- Closes the top and both sides of a bench instrument, and comes off for service.
- Datum: x back from the case front, y left from the middle, z up from the bench.
- Fits a steel frame 258 wide with its top at z 241. Outside: 260 wide, top at z 243, x 47 to 500.
- M4 threads in the frame: right side (x,z) 57,21.5; 57,227.5; 491.5,227.5. Left side x 57 and 491.5, each at z 65 and 227.5. The frame is earthed, and the cover is earthed through these screws.
- On the right, a separate lamp cover fills x 309 to 500 up to z 212. On the left, the frame itself is closed up to z 50.
- Each top edge needs a clamp notch 125 long, centred at x 269, 8 deep, from z 233 up. A plate is welded behind it.
- A stacked module presses 40 N at x 95 and 465, y ±110.
- At least 1,500 mm² of air inlets in the sides. Nothing may project outward, and spills must run off.
- 1,000 a year.

One sheet of 1 mm DC01 steel, cut flat, bent twice and powder coated, makes the roof and both sides without a seam on top.

Each foot acts 19.5 mm from the skirt. If a 60 mm width carries it, the stress is 40 × 19.5 / 10 = 78 MPa, which mild steel bears.

The right skirt runs down to z 8 and is cut away for the lamp cover with a 1.5 mm gap. The left one stops at z 38. It still overlaps the closed frame by 12 mm, and the shorter leg clears the press brake's ram at the second bend.

Air enters through 22 louvres, each 50 mm long and pressed inward, so the sides stay flush. Each opens 2 mm at its top, but only 1.7 mm square to its sloping face, about 80 mm², or 1,760 mm² in all. Their faces slope outward going down, so a spill runs back out. Three louvres in each of the six banks would give only 1,440 mm², 60 short of the 1,500 needed, so each of the four banks on the left has a fourth, 10 mm below its third. Screw holes are 5 mm for M4, which leaves room for bending error. Round them the powder is masked off, inside and out, so that the screws earth the cover.

The model, in CadQuery:

```python
"""Main cover."""

import cadquery as cq

SIDES = (-1, 1)

DEPTH, HALF, SKIRT, TOP = 500, 130, 8, 243
COVER_T = 1
COVER_R = 1.5
FRONT = 47  # face of the chassis' front wall
INNER = HALF - COVER_T
LEFT_SKIRT = 38  # the left skirt clears the brake's ram
HATCH_X, HATCH_TOP, SEAM = 309, 212, 1.5
COVER_SCREWS = [(57, -1, 227.5), (491.5, -1, 227.5), (57, -1, 21.5)]  # x, side, z
COVER_SCREWS += [(x, 1, z) for x in (57, 491.5) for z in (65, 227.5)]  # left side
LOUVRE_L, LOUVRE_W, LOUVRE_H, LOUVRE_PITCH = 50, 5, 3, 10
LOUVRE_BANKS = [(142, -1, 212.5), (222.5, -1, 182.5)]  # x, side, z of the top one
LOUVRE_BANKS += [(x, 1, 112.5) for x in (142, 222.5, 303, 383.5)]  # air inlets, left side
LOUVRES = [(x, s, z - k * LOUVRE_PITCH) for x, s, z in LOUVRE_BANKS for k in range(4 if s > 0 else 3)]  # four to a bank on the left, three on the right
RECESS_X, RECESS_L, RECESS_Z, RECESS_D = 269, 125, 233, 8  # takes the clamp of a stacked module


def side_point(x, side, z, inset=0):
    return x, side * (HALF - inset), z


def louvre(x, side, z, inset):
    """A wedge that reaches inward from the side, deepest at its top."""
    plane = cq.Plane(side_point(x, side, z, inset), xDir=(side, 0, 0), normal=(0, 0, -1))
    return cq.Workplane(plane).wedge(
        LOUVRE_L, LOUVRE_H, LOUVRE_W, LOUVRE_H, 0, LOUVRE_L - LOUVRE_H, 0,
        centered=(True, False, True),
    )


t, w = COVER_T, HALF - COVER_R - COVER_T
bend_z = TOP - COVER_R - COVER_T

# the bent sheet, seen from the front
part = (
    cq.Workplane("YZ", origin=(FRONT, 0, 0))
    .moveTo(-HALF, SKIRT)
    .lineTo(-HALF, bend_z)
    .tangentArcPoint((-w, TOP), relative=False)
    .lineTo(w, TOP)
    .tangentArcPoint((HALF, bend_z), relative=False)
    .lineTo(HALF, LEFT_SKIRT)
    .lineTo(INNER, LEFT_SKIRT)
    .lineTo(INNER, bend_z)
    .tangentArcPoint((w, TOP - t), relative=False)
    .lineTo(-w, TOP - t)
    .tangentArcPoint((-INNER, bend_z), relative=False)
    .lineTo(-INNER, SKIRT)
    .close()
    .extrude(DEPTH - FRONT)
)

# clamp recesses
part = part.cut(
    cq.Workplane("XY", origin=(0, 0, RECESS_Z))
    .pushPoints([(RECESS_X, s * (HALF - RECESS_D / 2)) for s in SIDES])
    .rect(RECESS_L, RECESS_D)
    .extrude(TOP - RECESS_Z)
)

# hatch opening
part = part.cut(
    cq.Workplane("XY", origin=(HATCH_X - SEAM, -HALF, SKIRT))
    .box(DEPTH - HATCH_X + SEAM, t, HATCH_TOP + SEAM - SKIRT, centered=False)
)

# screw holes
for s in SIDES:
    part = part.cut(
        cq.Workplane("XZ", origin=(0, s * HALF, 0))
        .pushPoints([(x, z) for x, side, z in COVER_SCREWS if side == s])
        .circle(5 / 2)
        .extrude(s * t)
    )

# louvres: pressed inward, open at the top
for x, s, z in LOUVRES:
    part = part.union(louvre(x, s, z, t)).cut(louvre(x, s, z, 0))

result = part
```
